- Pivot between a folding handle and the slide that it moves; the handle turns 90 degrees, and the joint must stay free.
- Handle leg: steel, 0.5 mm thick, hole 1.2 mm, countersunk at 90 degrees to 1.9 mm on its inner face. A fixed wall passes 0.175 mm from that face.
- Slide ear: steel, 0.4 mm thick, hole 1.8 mm, 0.1 mm outside the leg.
- Room outside the leg's outer face: 0.82 mm, set by the module's permitted width.
- Load: 15 N across the pivot when the module is drawn out.
- Indoor air, 0 to 70 °C.
- Two per module, 200,000 a year.

A plain rivet would clamp the ear when it is set, so this one has a shoulder. The shoulder is 0.55 mm long, against 0.1 mm of gap and 0.4 mm of ear, which leaves the head 0.05 mm clear. At 1.6 mm diameter it turns freely in the 1.8 mm hole and seats on the leg round the smaller tail.

The head is 3.1 mm across, so it covers the hole well, but only 0.25 mm thick. The total of 0.8 mm outside the leg just stays within the room. The tail is headed at 1.1 mm and 0.89 mm long, so that it enters the 1.2 mm hole (`upset = False` draws it so). It is then upset to fill hole and countersink and ends flush, clear of the passing wall.

Stainless 304 is cold headed in two blows, a quick process with little waste. Shear in the tail is 15 / 1.13 = 13 MPa, so strength does not decide the size.

CAD program (CadQuery, mm):

```python
"""Rivet."""

import cadquery as cq

PLAY = 0.1
BAIL_T = 0.5
RIVET_HEAD, RIVET_HEAD_T, RIVET_D, RIVET_SHOULDER, RIVET_TAIL, UPSET_D = 3.1, 0.25, 1.6, 0.55, 1.2, 1.9


def rivet_profile(upset=True):
    """Half the section, from the dimple in the head to the tail, which is upset flush; z = 0 is the shoulder that seats on the bail."""
    head, tail, cone, top = RIVET_HEAD / 2, RIVET_TAIL / 2, UPSET_D / 2, RIVET_SHOULDER + RIVET_HEAD_T
    sink, thin = cone - tail, tail - PLAY / 2
    end = (tail ** 2 * (BAIL_T - sink) + sink * (tail ** 2 + tail * cone + cone ** 2) / 3) / thin ** 2
    foot = [(tail, 0), (tail, sink - BAIL_T), (cone, -BAIL_T), (0, -BAIL_T)] if upset else [(thin, 0), (thin, -end), (0, -end)]
    return [(0, top - 0.06), (0.15, top), (head - 0.1, top), (head, top - 0.1), (head, RIVET_SHOULDER), (RIVET_D / 2, RIVET_SHOULDER), (RIVET_D / 2, 0), *foot]


upset = True

result = (
    cq.Workplane("XZ")
    .polyline(rivet_profile(upset))
    .close()
    .revolve(360, (0, 0, 0), (0, 1, 0))
)
```
